This part carries the lifting motor of a robot arm and moves to tension its belt. The datum is the motor's axis; the belt pulls toward -x.

- The motor stands on top, shaft down: flange 60 mm square, pilot 50 mm, four M5 screws from above on a 70 mm circle at 45°. It weighs 1.2 kg and must shed heat downward.
- The part rests on four posts with M4 threads at (-21.9, ±47.2) and (18.1, ±50.2). Adjustment is ±2 mm along x.
- Belt pull is 110 N at peak. A tensioning screw pushes on the front edge at y = 0.
- A neighbouring plate's face lies at x = 36.1. Its own screw, at y = 41, needs a bearing face 10 mm ahead of that, open to a 7 mm spanner.
- Side walls stand at y = ±53.6 at x = -32, widening to ±58.4 at x = 31.
- 1,200 a year.

Four posts, a motor and a sliding adjustment call for a flat plate. I take 8 mm of 6061: thick enough for M5 threads in the plate itself, and a good path for the motor's heat into the posts.

The plate is 63 mm long and widens from 105 to 111 mm, following the side walls and staying about 1 mm or more clear of them over its travel while it is centred, and about 0.5 mm if it lies to one side in its slots. Slots 5 mm wide allow 2 mm each way for the M4 screws, and at least 2.4 mm of metal remains outside each slot. The centre hole is 50.3 mm, so the motor's pilot drops in with little play.

The rear corner on the +y side is cut back by 5 mm, from y = 31 outward. This puts the bearing face for the neighbour's screw at x = 26.1, 10 mm ahead of that plate, and leaves the side open for the spanner.

The outline, centre hole and slots are laser cut. The slots have 1 mm of play on the M4 screws, so they don't guide the motor closely and need no milling. The M5 holes are drilled and tapped.

The part in build123d (millimetres):

```python
"""J3 motor plate."""

import math
from typing import NamedTuple
from build123d import *

def sin(degrees):
    return math.sin(math.radians(degrees))


def cos(degrees):
    return math.cos(math.radians(degrees))


def tan(degrees):
    return math.tan(math.radians(degrees))


def bolt_circle(d, count, start=0, centre=(0, 0)):
    return [(centre[0] + d / 2 * cos(start + 360 * k / count), centre[1] + d / 2 * sin(start + 360 * k / count)) for k in range(count)]


def both_sides(*points):
    return [(x, side * y) for x, y in points for side in (1, -1)]


class Servo(NamedTuple):
    """An AC servo motor: square flange, its thickness, pilot, bolt circle, screw, shaft, key, and the lengths of body, brake and encoder."""
    side: float
    flange: float
    pilot: float
    pcd: float
    screw: float
    shaft: float
    shaft_l: float
    shoulder: float
    key: float
    body: float
    brake: float
    encoder: float

    @property
    def screws(self):
        return bolt_circle(self.pcd, 4, 45)

    @property
    def journal(self):
        return self.shaft + 2 * SHOULDER_W

    @property
    def end_tapped(self):
        return self.shaft > 2 * END_SCREW

    @property
    def sockets(self):
        """The mouths of the sockets, on the +x side."""
        along = {"power": self.body - SOCKET_FROM_END, "encoder": self.body + self.brake + self.encoder / 2}
        along |= {"brake": self.body + self.brake / 2} if self.brake else {}
        return {kind: rear_face(self.side / 2 + SOCKET_H, -z) for kind, z in along.items()}


class Belt(NamedTuple):
    """An endless GT belt round a large pulley on the origin and a small one that lies toward heading."""
    pitch: float
    teeth: int
    width: float
    large: int
    small: int
    heading: float

    def radius(self, teeth):
        return teeth * self.pitch / (2 * math.pi)

    def outside(self, teeth):
        return 2 * (self.radius(teeth) - GT[self.pitch].cord)

    @property
    def centres(self):
        r1, r2, span = self.radius(self.large), self.radius(self.small), self.teeth * self.pitch / 2
        for _ in range(40):
            a = math.asin((r1 - r2) / span)
            span = (self.teeth * self.pitch - math.pi * (r1 + r2) - 2 * a * (r1 - r2)) / (2 * math.cos(a))
        return span

    @property
    def slant(self):
        return math.degrees(math.asin((self.radius(self.large) - self.radius(self.small)) / self.centres))

    @property
    def first_tooth(self):
        """How far along the free run the first tooth lies when a groove of the large pulley points to +x."""
        return self.radius(self.large) * math.radians(90 - self.slant + self.heading) % self.pitch

    @property
    def small_phase(self):
        """The direction in which a groove of the small pulley then points."""
        return self.heading + 90 - self.slant - math.degrees((self.first_tooth - self.centres * cos(self.slant)) / self.radius(self.small))

    def small_at(self, large_at):
        return large_at[0] + self.centres * cos(self.heading), large_at[1] + self.centres * sin(self.heading)


class Tooth(NamedTuple):
    cord: float
    back: float
    height: float
    width: float
    groove_depth: float
    groove_width: float
    tip_r: float


OUTER_L = 250
PLATE_T = 8
PILOT_PLAY = 0.3
J3_SERVO = Servo(60, 7, 50, 70, 5, 14, 30, 13, 5, 54, 30, 22)
SHOULDER_W = 1.5
END_SCREW = 5
SOCKET_H = 5
SOCKET_FROM_END = 11
GT = {5: Tooth(0.57, 1.3, 1.93, 3, 1.98, 3.1, 0.4), 3: Tooth(0.38, 0.9, 1.14, 1.8, 1.17, 1.86, 0.25)}  # the teeth fill their grooves; round flanks
J3_BELT = Belt(5, 68, 9, 33, 22, 0)
J4_BELT = Belt(3, 167, 20, 72, 24, 6)  # pulls 305 N at the peak torque, and may pull 400; 11 teeth in mesh
NOSE_X = -243
NOSE_R = 52
WAIST_X = -75
HALF_W = 65
FLANK = math.degrees(math.atan2(HALF_W, WAIST_X - NOSE_X) - math.asin(NOSE_R / math.hypot(HALF_W, WAIST_X - NOSE_X)))
POST_IN = 10.5


def half_width(x):
    return HALF_W - max(WAIST_X - x, 0) * tan(FLANK)


def posts(*places):
    return both_sides(*[(x, round(half_width(x) - POST_IN, 1)) for x in places])


J3_PLATE_SCREWS = posts(-171, -131)
J4_SLIDE_SCREWS = posts(-105, -43)
SHAFT_AT = (-OUTER_L, 0)
J3_AT = J3_BELT.small_at(SHAFT_AT)
COUNTER_AT = J4_BELT.small_at(SHAFT_AT)
SLOT_W = 5
SLOT_TRAVEL = 2
SLIDE_EAR = 5.5  # added to a post's y, gives the plate's half width at that end: a plate that floats on its screws stays clear of the side walls
J3_PLATE_X = (-181, -118)
PLATE_EDGE = 4
JACK_STEP = (5, 31)


def level(z):
    return Plane.XY.offset(z)


def holes(plane, points, d, depth):
    """Holes that go into the work against the plane's normal."""
    with BuildSketch(plane) as mouths:
        with Locations(*points):
            Circle(d / 2)
    extrude(mouths.sketch, amount=-depth, mode=Mode.SUBTRACT)


def rear_face(x, z, lean=0):
    """Looks to +x, with y across and z up; it leans forward by lean."""
    return Plane((x, 0, z), x_dir=(0, 1, 0), z_dir=(cos(lean), 0, sin(lean)))


def slots(plane, runs, width, depth):
    """Slots with round ends, each between two points."""
    with BuildSketch(plane) as mouths:
        add([wrap([(*start, width / 2), (*end, width / 2)]) for start, end in runs])
    extrude(mouths.sketch, amount=-depth, mode=Mode.SUBTRACT)


def wrap(circles):
    """The outline that a band takes round circles (x, y, r), listed anticlockwise."""
    def touch(a, b):
        return math.degrees(math.atan2(b[1] - a[1], b[0] - a[0]) - math.acos((a[2] - b[2]) / math.dist(a[:2], b[:2])))

    def on(circle, angle):
        return circle[0] + circle[2] * cos(angle), circle[1] + circle[2] * sin(angle)

    with BuildSketch() as plan:
        with BuildLine():
            for before, here, after in zip(circles[-1:] + circles[:-1], circles, circles[1:] + circles[:1]):
                start, end = touch(before, here), touch(here, after)
                CenterArc(here[:2], here[2], start, (end - start) % 360)
                Line(on(here, end), on(after, end))
        make_face()
    return plan.sketch


def disc(d, at=(0, 0)):
    with BuildSketch() as plan:
        with Locations(at):
            Circle(d / 2)
    return plan.sketch


def rounded(size, corner, at=(0, 0)):
    with BuildSketch() as plan:
        with Locations(at):
            RectangleRounded(*size, corner)
    return plan.sketch


def shifted(points, by):
    return [(x + by[0], y + by[1]) for x, y in points]


def slide_outline(span, screws):
    """A plate that lies on four posts and slides along x to tension its belt."""
    (front, back), near, far = span, screws[0][1] + SLIDE_EAR, screws[-2][1] + SLIDE_EAR
    return wrap([(x + way * PLATE_EDGE, side * (y - PLATE_EDGE), PLATE_EDGE)
        for x, way, y, side in ((front, 1, near, -1), (back, -1, far, -1), (back, -1, far, 1), (front, 1, near, 1))])


def from_axis(points, axis):
    return shifted(points, (-axis[0], -axis[1]))


J3_PLATE_SLOTS, J4_SLIDE_SLOTS = [[((x - SLOT_TRAVEL, y), (x + SLOT_TRAVEL, y)) for x, y in from_axis(screws, axis)]
    for screws, axis in ((J3_PLATE_SCREWS, J3_AT), (J4_SLIDE_SCREWS, COUNTER_AT))]


def j3_plate_plan():
    step = rounded((HALF_W, HALF_W), 2, (J3_PLATE_X[1] - JACK_STEP[0] + HALF_W / 2, JACK_STEP[1] + HALF_W / 2))
    return (slide_outline(J3_PLATE_X, J3_PLATE_SCREWS) - step).moved(Pos(-J3_AT[0], -J3_AT[1])) - disc(J3_SERVO.pilot + PILOT_PLAY)


def on(place, points, z=0, turn=Location()):
    return [place * Pos(x, y, z) * turn for x, y in points]


with BuildPart() as plate:
    extrude(j3_plate_plan(), amount=PLATE_T, dir=(0, 0, 1))
    slots(level(PLATE_T), J3_PLATE_SLOTS, SLOT_W, PLATE_T)
    holes(level(PLATE_T), J3_SERVO.screws, J3_SERVO.screw, PLATE_T)

result = plate.part
```
